- Job: hold the outer ring of a ball screw's thrust bearing against a shoulder in an aluminium end block.
- Axial load 2.8 kN in either direction, reversing every stroke.
- Datum: the bearing's outward face. The outer ring is 45 mm across, and its flat face begins at 36 mm; the seal inside that must not be touched.
- Beyond the bearing the block's bore may be opened to 49 mm and machined to suit.
- A motor mount seats in a recess whose floor lies 7 mm from the datum. Nothing may stand above that floor.
- A 26 mm nut turns with the shaft through the middle.
- It must come out again for a bearing change, with access only along the axis. 1,000 a year.

With 7 mm of depth and access from one end, a threaded ring holds the bearing without screws or a flange. I turn it from free-cutting steel, which cuts a clean fine thread, and blacken it.

The thread is M48 x 1.5, just larger than the bearing, so the bearing passes through it. The ring is 7 mm long and ends level with the recess floor. A 1 mm lead-in leaves 6 mm of thread, or four turns. The ring must press harder than the 2.8 kN load, or the bearing shifts at each reversal. I tighten it to 5 kN, which takes about 37 N m at a friction of 0.15. Taking half that length as metal, and the whole load on top of the tightening, the shear is at most (5,000 + 2,800) / (π x 48 x 3) = 17 MPa in the aluminium, which it bears easily.

Nothing in the ring's shape locks it, and the reversing load could work it loose. I therefore put low-strength threadlocker on its thread at every fitting; the pin socket can still break it free for a bearing change.

The 36 mm bore keeps the ring off the seal and clears the turning nut by 5 mm all round. Slots across the face would break into the thread, so four blind holes, 3 mm across and 4 mm deep, take a pin socket. They stand on a 41 mm circle, with 1 mm of metal to the bore.

The part in build123d (millimetres):

```python
"""Bearing ring."""

from build123d import *

SPANNER_HOLE_D = 3
SPANNER_HOLE_L = 4
SPANNER_WALL = 1
FIXED_SHOULDER_D = 36
BEARING_RING_D = 48  # M48 x 1.5, fitted with low-strength threadlocker
BEARING_RING_L = 7
ON_BASE = (Align.CENTER, Align.CENTER, Align.MIN)
FROM_TOP = (Align.CENTER, Align.CENTER, Align.MAX)


def bore(d, depth, lead_in=0):
    """A flat-ended hole at each current location."""
    Cylinder(d / 2, depth, align=FROM_TOP, mode=Mode.SUBTRACT)
    if lead_in:
        Cone(d / 2, d / 2 + lead_in, lead_in, align=FROM_TOP, mode=Mode.SUBTRACT)


def drilled(d, depth, lead_in=0):
    """A blind hole that ends in the drill's point."""
    bore(d, depth, lead_in)
    with Locations((0, 0, -depth)):
        Cone(0, d / 2, 0.3 * d, align=FROM_TOP, mode=Mode.SUBTRACT)


def spanner_circle(inside):
    return inside / 2 + SPANNER_WALL + SPANNER_HOLE_D / 2


d = BEARING_RING_D
inside = FIXED_SHOULDER_D
length = BEARING_RING_L

with BuildPart() as ring:
    Cylinder(d / 2, length, align=ON_BASE)
    chamfer(ring.edges().filter_by(GeomType.CIRCLE).sort_by(Axis.Z)[0], 1)
    Hole(inside / 2)
    with Locations((0, 0, length)), PolarLocations(spanner_circle(inside), 4):
        drilled(SPANNER_HOLE_D, SPANNER_HOLE_L)

result = ring.part
```
